- Fixes a quadcopter's landing leg under its body plate.
- Datum: the point where the leg's axis meets the plate's underside. The leg runs down and outward, 18° from vertical.
- Leg: a tube 16 mm outside, +0/-0.05, which the owner can turn, clamp and replace.
- Four M2.5 holes in the plate lie 1.8 mm outboard at ±25.1 mm fore and aft, and 15.6 mm outboard at ±38.9 mm. Threads wait above the 1.6 mm plate.
- In a drifting landing, 30 N acts sideways 181 mm below the plate, either way.
- Two posts, 5.8 mm across, stand 12.1 mm inboard at ±25 mm. A battery begins 19.6 mm inboard.
- Wet grass and grit.
- 3,000 a year.

The landing puts 30 N × 181 mm = 5.4 N m into the plate joint. With the skid pushed outward, the flange levers on its outer edge, about 17 mm from the inner screws, which take some 160 N each. That asks for metal, so I mill the bracket from 6061-T6, with a tilted set-up for the 18°, and anodise it.

Two wings, 3 mm thick, reach out to the four screws and pass clear of the posts. The middle of the flange is thicker, where the sleeve joins it.

The leg sits 19.5 mm deep in a 16.03 mm bore. A 14 mm hole through the floor leaves the tube a rim to stop on. An M2.5 screw through an ear closes the slit sleeve. The flange would hold the slit open, so a 2 mm cross cut frees the lowest 9 mm as a clamping band. The ear points inboard and still clears the battery.

CAD program (FreeCAD, mm):

```python
"""Leg bracket. A clamping sleeve under a flange whose wings are screwed through the body plate into the threads above it, z up the leg"""

from math import radians, sqrt, tan
import FreeCAD as App
import Part
from FreeCAD import Vector

M25 = 2.5
M25_CLEAR = 2.8
LEAD_IN = 0.3
PLATE = 112
LOWER_Z = 191
HINGE_R = 55
HINGE_PITCH = 19.5
SLEEVE_D, SLEEVE_BORE = 19, 16.03
EAR_R, EAR_OUT, EAR_W, EAR_SPOT = 3, 11.3, 8, 5
SLIT_W = 1
SLIT_ARC = 12.5
SLIT_OUT = 19.5
TRACK, SPLAY = 192, 18
FOAM_D = 19.5
BRACKET_OUTLINE = [(-14.3, 5.5), (-3, 26.5), (13.8, 43.7), (18.6, 39), (10, 30)]  # half of the flange, seen along the leg
BRACKET_WING, BRACKET_BOSS, BRACKET_ROUND, BRACKET_ROOT = 3, 20, 3, 5.2
BRACKET_UNDER, BRACKET_FLOOR, BRACKET_MOUTH, BRACKET_DRAIN = -7, -5.5, -25, 14
BRACKET_SCREW_Z, BRACKET_SLIT_END = -20.5, -20
BRACKET_CUT_Z, BRACKET_CUT_W, BRACKET_CUT_END = -15, 2, 1  # the cross cut that frees the clamping band
SKID_Z = FOAM_D / 2
BRACKET_X = TRACK / 2 - (LOWER_Z - SKID_Z) * tan(radians(SPLAY))
BRACKET_HOLES = [((r + HINGE_PITCH / 2) / sqrt(2) - BRACKET_X, side * (r - HINGE_PITCH / 2) / sqrt(2))
                 for side in (1, -1) for r in (HINGE_R - HINGE_PITCH / 2, HINGE_R + HINGE_PITCH / 2)]  # the plate's four holes, measured along its underside from the leg's axis


def sleeve_with_ear(root):
    """Across a clamping sleeve; the ear points to -y and has fillets of radius root."""
    r, w, end = SLEEVE_D / 2, EAR_W / 2, -EAR_OUT - EAR_R
    centre = Vector(w + root, -sqrt((r + root) ** 2 - (w + root) ** 2), 0)
    on_sleeve = centre * (r / (r + root))
    on_ear = Vector(w, centre.y, 0)
    middle = centre + (on_sleeve + on_ear - centre * 2).normalize() * root

    def flip(p):
        return Vector(-p.x, p.y, p.z)

    corner = Vector(w, end, 0)
    curves = [
        Part.Arc(on_sleeve, Vector(0, r, 0), flip(on_sleeve)),
        Part.Arc(flip(on_sleeve), flip(middle), flip(on_ear)),
        Part.LineSegment(flip(on_ear), flip(corner)),
        Part.LineSegment(flip(corner), corner),
        Part.LineSegment(corner, on_ear),
        Part.Arc(on_ear, middle, on_sleeve),
    ]
    return Part.Face(Part.Wire([c.toShape() for c in curves]))


def bracket_sleeve():
    section = sleeve_with_ear(BRACKET_ROOT)
    section.rotate(Vector(0, 0, 0), Vector(0, 0, 1), -90)
    section.translate(Vector(0, 0, BRACKET_MOUTH))
    return section.extrude(Vector(0, 0, BRACKET_UNDER - BRACKET_MOUTH))


def bracket_flange():
    throat = BRACKET_OUTLINE[-1]
    corners = [Vector(x, -y, 0) for x, y in BRACKET_OUTLINE] + [Vector(x, y, 0) for x, y in BRACKET_OUTLINE[::-1]]
    outline = Part.makePolygon(corners + corners[:1])
    outline.translate(Vector(0, 0, BRACKET_MOUTH))
    flange = Part.Face(outline).extrude(Vector(0, 0, -2 * BRACKET_MOUTH))

    def upright_edges(points):
        return [e for e in flange.Edges if any(e.CenterOfMass.distanceToPoint(p) < 0.01 for p in points)]

    flange = flange.makeFillet(BRACKET_ROOT, upright_edges([p for p in corners if abs(p.x - throat[0]) < 0.01]))
    flange = flange.makeFillet(BRACKET_ROUND, upright_edges([p for p in corners if abs(p.x - throat[0]) > 0.01]))
    return flange


sleeve, flange = bracket_sleeve(), bracket_flange()
top = App.Placement(Vector(0, 0, 0), App.Rotation(Vector(0, 1, 0), SPLAY))

# the flange, cut off along the plate's underside and thinned to wings beside the boss
above = Part.makeBox(PLATE, PLATE, PLATE, Vector(-PLATE / 2, -PLATE / 2, 0))
bracket = flange.cut(above.transformed(top.toMatrix()))
for y in (-PLATE / 2, BRACKET_BOSS / 2):
    below = Part.makeBox(PLATE, (PLATE - BRACKET_BOSS) / 2, -2 * BRACKET_MOUTH,
                         Vector(-PLATE / 2, y, 2 * BRACKET_MOUTH - BRACKET_WING))
    bracket = bracket.cut(below.transformed(top.toMatrix()))
bracket = bracket.cut(Part.makeBox(PLATE, BRACKET_BOSS, PLATE,
                                   Vector(-PLATE / 2, -BRACKET_BOSS / 2, BRACKET_UNDER - PLATE)))
bracket = bracket.fuse(sleeve).removeSplitter()

# bore, drain and lead-in
mouth = Vector(0, 0, BRACKET_MOUTH)
bracket = bracket.cut(Part.makeCylinder(SLEEVE_BORE / 2, BRACKET_FLOOR - BRACKET_MOUTH, mouth))
bracket = bracket.cut(Part.makeCylinder(BRACKET_DRAIN / 2, PLATE, mouth))
bracket = bracket.cut(Part.makeCone(SLEEVE_BORE / 2 + LEAD_IN, SLEEVE_BORE / 2, LEAD_IN, mouth))

# cross cut
bracket = bracket.cut(Part.makeBox(SLEEVE_D, BRACKET_BOSS, BRACKET_CUT_W,
                                   Vector(BRACKET_CUT_END - SLEEVE_D, -BRACKET_BOSS / 2, BRACKET_CUT_Z - BRACKET_CUT_W / 2)))

# slit with a round end, open at the mouth
y = -SLIT_W / 2
inner, outer = -SLIT_OUT + SLIT_ARC, -SLIT_OUT - SLIT_ARC
slit_bottom = 2 * BRACKET_MOUTH - BRACKET_SLIT_END
slit_end = Part.Arc(Vector(outer, y, BRACKET_SLIT_END),
                    Vector(-SLIT_OUT, y, BRACKET_SLIT_END + SLIT_ARC),
                    Vector(inner, y, BRACKET_SLIT_END)).toShape()
slit_sides = Part.makePolygon([Vector(inner, y, BRACKET_SLIT_END), Vector(inner, y, slit_bottom),
                               Vector(outer, y, slit_bottom), Vector(outer, y, BRACKET_SLIT_END)])
slit = Part.Face(Part.Wire([slit_end] + slit_sides.Edges)).extrude(Vector(0, SLIT_W, 0))
bracket = bracket.cut(slit)

# clamping screw: thread, clearance and spot face
bracket = bracket.cut(Part.makeCylinder(M25 / 2, PLATE, Vector(-EAR_OUT, -PLATE / 2, BRACKET_SCREW_Z), Vector(0, 1, 0)))
head = Vector(-EAR_OUT, -EAR_W / 2, BRACKET_SCREW_Z)
bracket = bracket.cut(Part.makeCylinder(M25_CLEAR / 2, EAR_W / 2, head, Vector(0, 1, 0)))
bracket = bracket.cut(Part.makeCylinder(EAR_SPOT / 2, EAR_W / 2, head, Vector(0, -1, 0)))

for x, y in BRACKET_HOLES:
    hole = Part.makeCylinder(M25_CLEAR / 2, PLATE, Vector(x, y, -PLATE / 2))
    bracket = bracket.cut(hole.transformed(top.toMatrix()))

result = bracket.removeSplitter()
Part.show(result)
```
